This gear drives a toy's wheel through a slip clutch. 400,000 a year, two per toy. Origin on the wheel's axis, 0.15 mm outboard of the inner seat; z outward; mm.

It turns on a fixed 1.5 mm steel pin at up to 190 rpm. A pinion of 15 teeth, module 0.3, 20°, lies 6.45 away and spans z 2.55 to 6.05. Beside it a wheel of 8.7 outside diameter spans z 0.35 to 2.55. The greased sump has a 4.9 radius. A partition from z 6.45 to 8.45 has a 4.8 hole, and hair and dust must stay outboard of it.

Outboard, the toy's wheel rides on your part with a 4.5 bore from z 8.75 to 10.15. It has two sprung pawls, 90° apart, with round noses of 0.6 radius. They must carry 3 mN m either way and slip at about 11, dry, without locking.

The centre distance fixes the teeth: 2 × 6.45 / 0.3 − 15 = 28. They are 2.4 mm wide and start 0.8 mm clear of the neighbouring wheel. At the slip torque they carry 11 / 4.2 = 2.6 N, about 10 MPa at the root. Moulded acetal takes that and runs well on the steel pin, in a 1.58 mm bore.

A slim hub, 3.2 mm across, passes the neighbouring wheel. Outboard of the teeth a 6 mm disc covers the partition's 4.8 mm hole, and only a 4.4 mm sleeve goes through.

The sleeve's end has eight flutes. At 45° spacing, both pawls drop in together. The flutes are just 0.22 mm deep with 15° flanks, because on steep flanks the dragged pawl would pull itself in and lock. The slip torque depends on dry friction, so it has to be tested. A slot in the sleeve's end sinks the gate mark.

The part in CadQuery (millimetres):

```python
"""Axle gear."""

from math import atan2, cos, pi, radians, sin, sqrt, tan
import cadquery as cq

FINE_DRAFT = 0.5  # ribs, bosses and bores
SHUT_OFF = 3  # slots in a wall, where the mould's halves close on each other
MODULE, PRESSURE, BACKLASH = 0.3, 20, 0.07
AXLE_TEETH = 28
INNER_SEAT_X = (3, 6.2)
PARTITION_X = (12.8, 14.8)
END_PLAY = 0.15
AXLE_GEAR_X = (9.7, 12.1)
HUB_X, HUB_D, SLINGER_D = INNER_SEAT_X[1] + END_PLAY, 3.2, 6
PIN_D = 1.5
BORE_PLAY = 0.08
SLEEVE_D, SLEEVE_END, FLUTES, FLUTE_DEPTH, FLUTE_ANGLE = 4.4, 16.5, 8, 0.22, 15
GATE_SLOT = (0.9, 0.5)


def turned(points):
    """A solid of revolution about Z, from (radius, height) points."""
    return cq.Workplane("XZ").polyline(points).close().revolve(360, (0, 0), (0, 1))


def spur(teeth, z):
    """The outline, at height z, of an involute gear with a tooth on +X."""
    pitch_r = MODULE * teeth / 2
    base_r, root_r, tip_r = pitch_r * cos(radians(PRESSURE)), pitch_r - 1.25 * MODULE, pitch_r + MODULE

    def half_angle(r):
        roll = sqrt(max(r / base_r, 1) ** 2 - 1)
        return (pi * MODULE / 2 - BACKLASH / 2) / (2 * pitch_r) + tan(radians(PRESSURE)) - radians(PRESSURE) - roll + atan2(roll, 1)

    def point(tooth, side, r):
        angle = 2 * pi * tooth / teeth + side * half_angle(r)
        return r * cos(angle), r * sin(angle)

    start_r = max(base_r, root_r + 0.08)
    middle_r = (start_r + tip_r) / 2
    outline = cq.Workplane("XY", origin=(0, 0, z)).moveTo(*point(0, -1, start_r))
    for k in range(teeth):
        outline = (
            outline.threePointArc(point(k, -1, middle_r), point(k, -1, tip_r))
            .lineTo(*point(k, 1, tip_r))
            .threePointArc(point(k, 1, middle_r), point(k, 1, start_r))
            .lineTo(*point(k, 1, root_r))
            .lineTo(*point(k + 1, -1, root_r))
        )
        if k < teeth - 1:
            outline = outline.lineTo(*point(k + 1, -1, start_r))
    return outline.close()


def pin_bore(zs):
    """The running fit on a pin, with a lead-in at each end."""
    r = (PIN_D + BORE_PLAY) / 2
    return turned([
        (0, zs[0]),
        (r + 0.25, zs[0]),
        (r, zs[0] + 0.25),
        (r, zs[1] - 0.25),
        (r + 0.25, zs[1]),
        (0, zs[1]),
    ])


def from_hub(*xs):
    """Places across the robot as heights above the inner end of a gear's hub."""
    return tuple(x - HUB_X for x in xs)


def make_axle_gear():
    """Hub, gear, dust slinger and the fluted sleeve that passes through the partition; origin on the hub's inner end."""
    inner, outer, slinger, flutes, end = from_hub(*AXLE_GEAR_X, PARTITION_X[0] - 0.4, PARTITION_X[1], SLEEVE_END)
    root_r, spread = SLEEVE_D / 2 - FLUTE_DEPTH, 0.5 / tan(radians(FLUTE_ANGLE))

    body = turned([
        (0, 0),
        (HUB_D / 2 - inner * tan(radians(FINE_DRAFT)), 0),
        (HUB_D / 2, inner),
        (HUB_D / 2, outer),
        (SLINGER_D / 2, outer),
        (SLINGER_D / 2, slinger),
        (SLEEVE_D / 2, slinger),
        (SLEEVE_D / 2, end - 0.25),
        (SLEEVE_D / 2 - 0.25, end),
        (0, end),
    ])
    gear = spur(AXLE_TEETH, inner).extrude(outer - inner).union(body)

    flute = (
        cq.Workplane("XY", origin=(root_r, 0, flutes))
        .polyline([(0, 0), (0.5, -spread), (0.5, spread)])
        .close()
        .extrude(end - flutes)
    )
    for k in range(FLUTES):
        gear = gear.cut(flute.rotate((0, 0, 0), (0, 0, 1), 360 * k / FLUTES))

    width, depth = GATE_SLOT
    top = width / 2 + depth * tan(radians(SHUT_OFF))
    gate_slot = (
        cq.Workplane("YZ")
        .polyline([(-width / 2, end - depth), (width / 2, end - depth), (top, end), (-top, end)])
        .close()
        .extrude(SLEEVE_D)
    )
    return gear.cut(pin_bore((0, end))).cut(gate_slot)


result = make_axle_gear()
```
